This cover closes the electronics hatch on top of a drone's nylon body. Datum: aircraft centre on the deck's top face, nose towards -y, sizes in mm.
- Hatch: 164 x 204, corners R20, centred at y = 10. A foam gasket, 10 wide and 3 thick, starts 1 outside its edge and must be squeezed to 2.
- M3 inserts, heads 1 proud: (±101, -5), (±101, 72), (±60, -142).
- The deck is flat to x = ±107, then falls at 25 degrees.
- Leads along the middle stand up to 28 high from y = -55 to 40, and up to 22 elsewhere.
- The nose cap meets the cover along (±42, -188), (±60, -161), (±80, -174).
- Accessories on top are screwed at (±33, -68), (±49, 62), (±20, 100), (±20, 146); their cables enter at y = -8 and 146, through holes of 8 and 6. A blind rubber grommet shuts each hole while it is unused.
- A pressure vent in the deck at y = -125 needs outside air.
- Sun, rain, -10 to 45 °C. 300 a year.

The cover has to seal evenly, stay light and live in the sun. ASA resists ultraviolet light, and injection moulding forms the skin, ribs and bosses in one shot.

The skin is 2 mm thick. Six bosses land on the insert heads, 1 mm above the deck, while a continuous rib ends 2 mm above it, over the gasket's middle. The bosses therefore set the squeeze, however hard the screws are turned. The rib is 1.2 mm thick at its tip and grows towards the roof, so that it leaves the mould.

The top is crowned, with a sunken seat for accessories 32 to 35.5 mm above the deck along its middle, which still clears the leads. The eight accessory holes are blind, in bosses hanging below the seat, so unused ones don't leak. These bosses reach down to 23.5 mm above the deck, but only where the leads are lower. The two cable ports go right through, the front one over the hatch, so they must never be left open in rain: an unused port needs its blind grommet, and a cable must be sealed in its port. Three 3 mm holes at the front let outside air reach the pressure vent. The sides have 6 degrees of draft and the screw wells 1 degree. A gap of at most 0.3 mm separates the cover from body and nose cap.

The part in CadQuery (millimetres):

```python
"""Canopy. The deck's top face is z = 60."""

import math
import cadquery as cq

HULL_R = 7
BELLY_Z, DECK_Z, BOW_Y = -20, 60, -176
HULL_FACETS = [((0, 0, BELLY_Z), 0, -90), ((0, 0, DECK_Z), 0, 90), ((137, 0, 0), 0, 0), ((122, 0, 53), 0, 65),
               ((137, -90, 0), -39, 0), ((98, -117, 63), -41, 42), ((0, BOW_Y, 0), -90, 0), ((0, BOW_Y, 46), -90, 62),
               ((137, 95, 0), 35, 0), ((124, 92, 53), 35, 60), ((0, 174, 0), 90, 0), ((0, 166, 53), 90, 60)]
HATCH_W, HATCH_L, HATCH_Y, HATCH_R = 164, 204, 10, 20
SKIN, SKIN_GAP = 2, 0.3
SKIN_R, RIDGE_R, RIB_R = 1, 1.2, 0.8  # inside corners: between walls, under the ridges beside the trough, at the roots of ribs and bosses
CROWN_R = 640
CROWN = [(-215, 46), (-170, 69), (-125, 88), (-80, 99.5), (-35, 104), (10, 105), (55, 103.5), (100, 100), (145, 96), (190, 91)]  # y, height
FLANK = ((122, 0, 57), 0, 50)
CANOPY_FACETS = [FLANK, ((40, -204, 49.5), -50, 57), ((122, -95, 56), -17, 54), ((123, 90, 58), 18, 41)]
CANOPY_PLAN = [(68, -230), (68, -170), (98, -117), (122, -96), (123, 90), (88, 138), (80, 161), (0, 168)]
SKIRT_Z, SKIRT_DRAFT, SKIRT_FOOT = 52, 6, 30
SEAM = [(42, -188), (60, -161), (80, -174)]
TROUGH = [(-110, 55, 95.5), (175, 69, 92)]  # accessory seat: y, half width, floor height
FLANK_PANEL = [(3, -72), (22, -62), (46, 0), (46, 108), (3, 84)]  # up the flank, y
CANOPY_SCREWS = [(x * side, y) for x, y in [(101, -5), (101, 72), (60, -142)] for side in (1, -1)]
ACCESSORY_HOLES = [(x * side, y) for x, y in [(33, -68), (49, 62), (20, 100), (20, 146)] for side in (1, -1)]
CABLE_PORTS = [(-8, 8), (146, 6)]  # y, diameter
VENTS = [(0, -178), (39, -175), (-39, -175)]
WELL_D, WELL_FLOOR = 6.2, 2
GASKET_W = 10
GASKET_SQUEEZED = 2
NUT_HEAD_T = 1
CLEAR = {3: 3.4, 4: 4.5, 5: 5.5}


def sin(angle):
    return math.sin(math.radians(angle))


def cos(angle):
    return math.cos(math.radians(angle))


def tan(angle):
    return math.tan(math.radians(angle))


def both_sides(half):
    """A closed outline from its right half, which runs from front to rear."""
    return [*half, *[(-x, y) for x, y in reversed(half) if x]]


def facet_plane(facet, inset=0, side=1):
    (x, y, z), azimuth, elevation = facet
    normal = cq.Vector(side * cos(elevation) * cos(azimuth), cos(elevation) * sin(azimuth), sin(elevation))
    return cq.Plane(cq.Vector(side * x, y, z) - normal * inset, normal=normal)


def facet_planes(facets, inset):
    return [facet_plane(f, inset, side) for f in facets for side in ((1, -1) if abs(cos(f[1]) * cos(f[2])) > 0.01 else (1,))]


def trimmed(body, planes):
    """What lies below all the planes."""
    for plane in planes:
        body = body.cut(cq.Workplane(plane).rect(2000, 2000).extrude(1000))
    return body


def faceted(facets, radius, inset=0):
    """The convex body within the facets, all edges rounded."""
    core = trimmed(cq.Workplane().box(600, 600, 400), facet_planes(facets, radius)).solids()
    return core.union(core.shell(radius - inset))


def inset_outline(points, by):
    """An anticlockwise polygon with each side moved inward."""
    up = cq.Vector(0, 0, 1)
    moved = []
    for before, here, after in zip([points[-1], *points], points, [*points[1:], points[0]]):
        a, b = (up.cross((cq.Vector(*q) - cq.Vector(*p)).normalized()) for p, q in ((before, here), (here, after)))
        moved.append((cq.Vector(*here) + (a + b) * (by / (1 + a.dot(b)))).toTuple()[:2])
    return moved


DECK_NUTS = [cq.Location((x, y, DECK_Z)) for x, y in CANOPY_SCREWS]


def hull(inset=0):
    return faceted(HULL_FACETS, HULL_R, inset)


def crowned(y, half, top, reach, flare=0):
    """A cross-section at y: an arc of the crown's radius, and two sides that run up or down by reach."""
    edge = top - half ** 2 / (2 * CROWN_R)
    arc = cq.Edge.makeThreePointArc(cq.Vector(half, y, edge), cq.Vector(0, y, top), cq.Vector(-half, y, edge))
    sides = cq.Wire.makePolygon([cq.Vector(-half, y, edge), cq.Vector(-half - flare, y, edge + reach),
                                 cq.Vector(half + flare, y, edge + reach), cq.Vector(half, y, edge)])
    return cq.Wire.assembleEdges([arc, *sides.Edges()])


def dome(inset=0):
    """The skin that canopy and nose cap share: a crowned top, cut by the flank and shoulder facets."""
    rises = [(b[1] - a[1]) / (b[0] - a[0]) for a, b in zip([CROWN[0], *CROWN], [*CROWN[1:], CROWN[-1]])]
    loft = cq.Solid.makeLoft([crowned(y, 150, z - inset * math.hypot(1, rise), -z - 10) for (y, z), rise in zip(CROWN, rises)])
    body = trimmed(cq.Workplane(obj=loft), facet_planes(CANOPY_FACETS, inset))
    tops = [f.Edges() for f in body.faces().vals() if f.normalAt().z > 0.3]
    return (
        body.edges()
        .filter(lambda e: sum(any(e.isSame(other) for other in edges) for edges in tops) == 2)
        .fillet(8 - inset)
    )


def skirt(inset=0):
    plan = both_sides(CANOPY_PLAN)
    rings = [cq.Wire.makePolygon([cq.Vector(x, y, z) for x, y in inset_outline(plan, inset + (z - SKIRT_Z) * tan(SKIRT_DRAFT))], close=True)
             for z in (SKIRT_FOOT, 115)]
    return cq.Workplane(obj=cq.Solid.makeLoft(rings, True))


def trough(inset=0):
    seat = cq.Solid.makeLoft([crowned(y, half + inset * 0.6, z - inset, 30, 16) for y, half, z in TROUGH], True)
    # the two long edges of the floor
    return cq.Workplane(obj=seat).faces("<Z").edges().filter(lambda e: e.Length() > 200).fillet(SKIN_R + inset)


def ahead_of_seam(gap):
    outline = both_sides([(SEAM[-1][0], -260), *[(x, y + gap) for x, y in reversed(SEAM)]])
    return cq.Workplane().polyline(outline).close().extrude(150, both=True)


def canopy_form():
    return dome().cut(trough()).intersect(skirt())


def trough_floor(x, y):
    (y0, _, z0), (y1, _, z1) = TROUGH
    return z0 + (z1 - z0) * (y - y0) / (y1 - y0) - x * x / (2 * CROWN_R)


def screw_well(depth):
    """The hole of a sunk screw, from the seat of its boss upward."""
    section = [(0, -1), (CLEAR[3] / 2, -1), (CLEAR[3] / 2, WELL_FLOOR), (WELL_D / 2, WELL_FLOOR), (WELL_D / 2 + depth * tan(1), depth), (0, depth)]
    return cq.Workplane("XZ").polyline(section).close().revolve(360, (0, 0, 0), (0, 1, 0)).val()


def screw_boss(depth):
    return cq.Solid.makeCone(WELL_D / 2 + 1.4, WELL_D / 2 + 1.4 + depth * tan(1), depth)


def gasket_wall_side(grow, taper):
    outline = (
        cq.Sketch()
        .rect(HATCH_W + GASKET_W + 2 + grow, HATCH_L + GASKET_W + 2 + grow)
        .vertices()
        .fillet(HATCH_R + GASKET_W / 2 + 1 + grow / 2)
    )
    return cq.Workplane("XY", origin=(0, HATCH_Y, DECK_Z + GASKET_SQUEEZED)).placeSketch(outline).extrude(48, taper=taper)


def canopy_ribs():
    """What hangs under the canopy: the wall that presses the gasket, and the screw bosses."""
    ribs = gasket_wall_side(1.2, -0.5).cut(gasket_wall_side(-1.2, 0.5))
    for at in DECK_NUTS:
        ribs = ribs.union(screw_boss(45).moved(at * cq.Location((0, 0, NUT_HEAD_T))))
    for x, y in ACCESSORY_HOLES:
        ribs = ribs.union(cq.Solid.makeCone(2.7, 2.9, 10, cq.Vector(x, y, trough_floor(x, y) - 8)))
    return ribs


def fillet_corners(combined, before, tool, radius):
    """Round the edges where the faces of a body and a tool meet."""
    old = [*before.edges().vals(), *tool.edges().vals()]
    corners = cq.Compound.makeCompound(combined.edges().vals()).cut(*old).Edges()
    middles = [(edge, edge.positionAt(0.5)) for edge in corners]
    return combined.newObject([edge for edge, p in middles if p.y < TROUGH[-1][0] - 1 and p.z > SKIRT_FOOT + 1]).fillet(radius)


def canopy_room():
    """The hollow under the canopy, with its corners rounded."""
    sides = skirt(SKIN).edges().filter(lambda edge: edge.BoundingBox().zlen > 1).fillet(SKIN)
    seat = trough(SKIN)
    ribs = canopy_ribs()
    room = dome(SKIN)
    room = fillet_corners(room.cut(seat), room, seat, RIDGE_R)
    room = fillet_corners(room.intersect(sides), room, sides, SKIN_R)
    return fillet_corners(room.cut(ribs), room, ribs, RIB_R)


def canopy_holes():
    """What is sunk into the canopy from above."""
    return cq.Compound.makeCompound([
        *[cq.Solid.makeCylinder(d / 2, 10, cq.Vector(0, y, trough_floor(0, y) - 5)) for y, d in CABLE_PORTS],
        *[screw_well(50).moved(at * cq.Location((0, 0, NUT_HEAD_T))) for at in DECK_NUTS],
        *[cq.Solid.makeCone(1.15, 1.3, 12, cq.Vector(x, y, trough_floor(x, y) - 6.5)) for x, y in ACCESSORY_HOLES],
        *[cq.Solid.makeCylinder(1.5, 16, cq.Vector(x, y, DECK_Z - 3)) for x, y in VENTS],
    ])


def flank_panels():
    point, _, elevation = FLANK
    flank = cq.Plane(point, xDir=(-sin(elevation), 0, cos(elevation)), normal=(cos(elevation), 0, sin(elevation)))
    rings = [cq.Wire.makePolygon([flank.toWorldCoords((u, -y, z)) for u, y in inset_outline(FLANK_PANEL, by)], close=True)
             for z, by in ((-0.4, -0.6), (0.8, 1.2))]
    panel = cq.Solid.makeLoft(rings, True)
    return [panel, panel.mirror("YZ")]


canopy = canopy_form()
for panel in flank_panels():
    canopy = canopy.union(cq.Workplane(obj=panel))

result = (
    canopy
    .cut(hull(-SKIN_GAP))
    .cut(ahead_of_seam(SKIN_GAP / 2))
    .cut(canopy_holes())
    .cut(canopy_room())
)
```
